- Holds the fixed bearing of a lead screw under the steel floor of an X-ray receptor's arm.
- Datum: floor's underside z = 0, arm's middle x = 0; y runs along the screw.
- Screw axis: x = −20, z = −35.
- Bearing unit: a 56 x 56 flange with four M5 screws on a 61 mm circle, at 45°, and a round pilot of 46. It bolts on from the −y side, against a face at y = 520, with a 1 mm shim between.
- The floor has a slot from y = 546 on, which must stay free.
- A plastic cover passes about 85 below the floor here.
- Thrust: up to 2 kN either way along the screw, when the slide runs against its stop.
- 30 a year, indoors.

The thrust acts 35 mm below the floor, so the bracket is a short cantilever. At its root it sees 2000 × 35 = 70 N m. A plate 68 mm wide and 8 mm thick has a section modulus of 725 mm³, which gives 97 MPa, and about 115 beside the bearing's hole. That suits S235, which also welds straight to the steel floor.

The plate hangs down 66 mm, enough to back the whole bearing flange and still clear the cover. A 46.4 mm hole takes the pilot with 0.2 mm all round. The four M5 holes are tapped in the plate, because a nut behind it would be hard to reach once the slide is in.

Being only 8 mm thick, it ends at y = 528, 18 mm before the floor's slot. It is one flat laser-cut piece, drilled and tapped in a jig.

The model, in build123d:

```python
"""Boom bearing bracket."""

import math
from collections import namedtuple
from build123d import *

BRACKET_PLATE = 8  # brackets of the small screws
BOOM_SCREW = (-20, -35)
BOOM_BEARING = 520
Lead = namedtuple("Lead", "d pitch journal nut_d nut_l flange_d flange_t pcd bolt pilot plate plate_t support_pcd support_bolt inset follower thrust", defaults=[0, None])
SMALL_LEAD = Lead(16, 4, 12, 26, 35, 44, 8, 35, 4, 46, 56, 10, 61, 5, 14)  # Tr 16 x 4
CLINCH_HOLE = 5.4  # for a self-clinching nut M4
SHIM = 1  # under a screw's support, chosen on assembly so that the screw isn't strained against its motor
PITCH = {3: 0.5, 4: 0.7, 5: 0.8, 6: 1, 8: 1.25, 10: 1.5, 12: 1.75, 16: 2, 20: 2.5}
CLEARANCE = {3: 3.4, 4: 4.5, 5: 5.5, 6: 6.6, 8: 9, 10: 11, 12: 13.5, 16: 17.5, 20: 22}
CAP = "ISO4762"
SUNK = "ISO10642"
X, Y, Z = Vector(1, 0, 0), Vector(0, 1, 0), Vector(0, 0, 1)


def at(x, y, z, up=Z, along=None):
    """A place whose z points up and whose x points along."""
    return Location(Plane((x, y, z), x_dir=along, z_dir=up))


def polar(radius, count, start=0.0):
    return [(radius * math.cos(a), radius * math.sin(a)) for a in (math.radians(start + 360 * k / count) for k in range(count))]


def outline(points):
    """A closed outline through (u, v), or (u, v, radius) where the corner is rounded."""
    spots, ends, edges = [Vector(p[0], p[1]) for p in points], [], []
    for k, p in enumerate(points):
        here = spots[k]
        if len(p) < 3 or not p[2]:
            ends.append((here, None, here))
            continue
        back, on = (spots[k - 1] - here).normalized(), (spots[(k + 1) % len(spots)] - here).normalized()
        half = math.acos(back.dot(on)) / 2
        ends.append((here + back * (p[2] / math.tan(half)), here + (back + on).normalized() * (p[2] / math.sin(half) - p[2]), here + on * (p[2] / math.tan(half))))
    for (a, mid, b), (nxt, _, _) in zip(ends, ends[1:] + ends[:1]):
        if mid is not None:
            edges.append(Edge.make_three_point_arc(a, mid, b))
        if (nxt - b).length > 1e-6:
            edges.append(Edge.make_line(b, nxt))
    return Face(Wire(edges))


def rect(u0, u1, v0, v1, r=0):
    return outline([(u0, v0, r), (u1, v0, r), (u1, v1, r), (u0, v1, r)])


def disc(d, u=0, v=0):
    return Face(Wire.make_circle(d / 2, Plane((u, v, 0))))


def prism(axis, start, end, shape, *cuts, mode=Mode.ADD):
    """Sketches a shape less its cut-outs and extrudes it along an axis. Its (u, v) are the other two axes, in their order."""
    low, high = sorted((start, end))
    plane = {"x": Plane.YZ.offset(low), "y": Plane.XZ.offset(-high), "z": Plane.XY.offset(low)}[axis]
    with BuildSketch(plane) as sketch:
        add(shape)
        if cuts:
            add(list(cuts), mode=Mode.SUBTRACT)
    extrude(sketch.sketch, amount=high - low, dir=plane.z_dir, mode=mode)


def turned(profile, *places, mode=Mode.ADD):
    """Revolves a profile of (radius, z) about z, at each place."""
    solid = Solid.revolve(Plane.XZ * outline(profile), 360, Axis.Z)
    add([place * solid for place in places or [Pos()]], mode=mode)


def bore(places, d, deep, proud=0):
    turned([(0, proud), (d / 2, proud), (d / 2, -deep), (0, -deep)], *places, mode=Mode.SUBTRACT)


def thread(places, d, deep, drilled=None):
    """A blind tapped hole: the thread at its major diameter, then the tap drill and its point."""
    core, end = round(d - PITCH[d] + 0.001, 1) / 2, drilled or math.ceil(deep + 3 * PITCH[d])
    turned([(0, 0), (d / 2, 0), (d / 2, -deep), (core, -deep), (core, -end), (0, -end - 0.6 * core)], *places, mode=Mode.SUBTRACT)


class Screws(namedtuple("Screws", "kind d length places")):
    """A set of like screws. The same places cut the holes and put the screws in."""

    def on(self, *frames):
        return self._replace(places=[frame * place for frame in frames for place in self.places])

    def clear(self):
        r, head = CLEARANCE[self.d] / 2, 1.12 * self.d
        mouth = [(head, 0), (r, r - head)] if self.kind == SUNK else [(r, 0)]
        turned([(0, 0), *mouth, (r, -self.length), (0, -self.length)], *self.places, mode=Mode.SUBTRACT)

    def tap(self, past=8):
        bore(self.places, self.d, self.length + past)

    def clinch(self):
        bore(self.places, CLINCH_HOLE, self.length)

    def behind(self, grip):
        """The places of their nuts."""
        return [place * at(0, 0, -grip, -Z) for place in self.places]

    def tap_blind(self):
        thread(self.places, self.d, self.length + math.ceil(2 * PITCH[self.d]))

    def threads(self, start, end):
        return [{"male": False, "d": self.d, "pitch": PITCH[self.d], "from": list((p * Pos(0, 0, -start)).position), "to": list((p * Pos(0, 0, -end)).position)} for p in self.places]


def support_screws(lead, length):
    return Screws(CAP, lead.support_bolt, length, [at(u, v, -lead.plate_t, -Z) for u, v in polar(lead.support_pcd / 2, 4, 45)])


BOOM_SUPPORT = at(BOOM_SCREW[0], BOOM_BEARING - SHIM, BOOM_SCREW[1], Y, X)
BOOM_SUPPORT_SCREWS = support_screws(SMALL_LEAD, 16).on(BOOM_SUPPORT)


def boom_bracket(y, hole):
    x, z = BOOM_SCREW
    prism("y", y, y + BRACKET_PLATE, rect(x - 34, x + 34, z - 31, 0), disc(hole, x, z))


with BuildPart() as bracket:
    boom_bracket(BOOM_BEARING, SMALL_LEAD.pilot + 0.4)
    BOOM_SUPPORT_SCREWS.tap()

result = bracket.part
```
